- Carries the roots of a jib boom's two rails. It lies across the head, through both side plates, and its ends stick out to the rails.
- Datum: the bar's middle. Side plates, 6 mm thick, have their middles at ±58 mm; their windows will be cut to suit the bar.
- Each rail's web lies against a bar end at ±98 mm and is held by one M12 × 25 bolt through 3 mm of web and a 2.5 mm washer.
- Load at each end: 4.5 kN horizontally toward the head at full reach, or 0.6 kN downward with the trolley near.
- A stop post with an M10 stud, 18 mm long, stands on the front face at the middle.
- A post with an M8 stud, 14 mm long, stands on top, 36 mm to one side.
- Room: 20 mm from the bar's axis toward an air hose behind it.
- Yearly number: 60.

The rails push on ends that overhang the plates by 40 mm, so the bar bends with 4.5 kN × 40 mm = 180 N·m, constant between the plates. The weakest place is the middle, where the M10 thread for the stop post takes 10 mm out of the height. A 25 mm square then has 1,560 mm³ and sees 115 MPa. C45 carries that with a good margin.

Square bar gives flat seats for both posts, and in square windows it can't turn. It is sawn to 196 mm, the distance between the webs, then drilled, tapped and zinc-plated.

Each end is tapped M12 for 20 mm of screw; the bolt uses 19.5 mm. These holes end outside the side plates, so the bar is solid where it leaves them. The two post threads go right through, which is easier to tap.

CAD program (build123d, mm):

```python
"""Boom bar."""

import math
from build123d import *

HEAD_INSIDE = 110
PLATE_T = 6
RAIL_W = 40
RAIL_T = 3
BAR_SIDE = 25
WIRE_Y = -36
HEAD_Y = HEAD_INSIDE / 2 + PLATE_T
WEB_Y = HEAD_Y + RAIL_W - RAIL_T
THREADS = {"M4": (4, 0.7, 3.3), "M5": (5, 0.8, 4.2), "M6": (6, 1, 5), "M8": (8, 1.25, 6.8), "M10": (10, 1.5, 8.5), "M12": (12, 1.75, 10.2), "M16": (16, 2, 14),
           "M12x1.25": (12, 1.25, 10.8), "M20x1.5": (20, 1.5, 18.5), "M22x1.5": (22, 1.5, 20.5), "M24x1.5": (24, 1.5, 22.5), "M42x1.5": (42, 1.5, 40.5), "M48x1.5": (48, 1.5, 46.5),
           "M65x2": (65, 2, 63), "G1/8": (9.73, 0.907, 8.8), "G1/4": (13.16, 1.337, 11.8), "G3/8": (16.66, 1.337, 15.25)}
DOWN = (0, 0, -1)
SIDES = (1, -1)


def facing(at, way, x=None):
    """A place whose z points the given way."""
    return Location(Plane(origin=at, z_dir=way, x_dir=x))


def hole(at, along, d, depth, **more):
    """A drilled hole; depth is that of its full diameter."""
    return dict(at=list(at), along=list(along), d=d, depth=depth, **more)


def tapped(at, along, size, reach):
    """A tapped hole for a screw that goes in by reach."""
    major, pitch, core = THREADS[size]
    run_out = math.ceil(16 * pitch) / 10
    return hole(at, along, core, reach + 2 * run_out, tap=major, pitch=pitch, tap_depth=reach + run_out)


def tapped_through(at, along, size, wall):
    return tapped(at, along, size, wall + THREADS[size][1] / 2)


def drilled(holes):
    """The metal that drills, taps, reamers and countersinks take out."""
    cuts = []
    for h in holes:
        wide, deep = h.get("tap", h.get("ream", h["d"])), h.get("tap_depth", h["depth"])
        mouth = [(h["countersink"] + 1, -0.5), (wide, (h["countersink"] - wide) / 2)] if "countersink" in h else [(wide, -0.5)]
        step = [(h["d"], deep), (h["d"], h["depth"])] if "tap" in h else []
        point = [(0, h["depth"] + (0 if h.get("flat") else 0.3 * h["d"]))]
        section = Face(Wire.make_polygon([(d / 2, 0, z) for d, z in [(0, -0.5), *mouth, (wide, deep), *step, *point]]))
        cuts.append(facing(h["at"], h["along"]) * Solid.revolve(section, 360, Axis.Z))
    return cuts


def square_bar_holes(end, middle):
    return [*(tapped((0, s * WEB_Y, 0), (0, -s, 0), end, 20) for s in SIDES), tapped_through((BAR_SIDE / 2, 0, 0), (-1, 0, 0), middle, BAR_SIDE),
            tapped_through((0, WIRE_Y, BAR_SIDE / 2), DOWN, "M8", BAR_SIDE)]


BOOM_BAR_HOLES = square_bar_holes("M12", "M10")

with BuildPart() as bar:
    Box(BAR_SIDE, 2 * WEB_Y, BAR_SIDE)
    add(drilled(BOOM_BAR_HOLES), mode=Mode.SUBTRACT)

result = bar.part
```
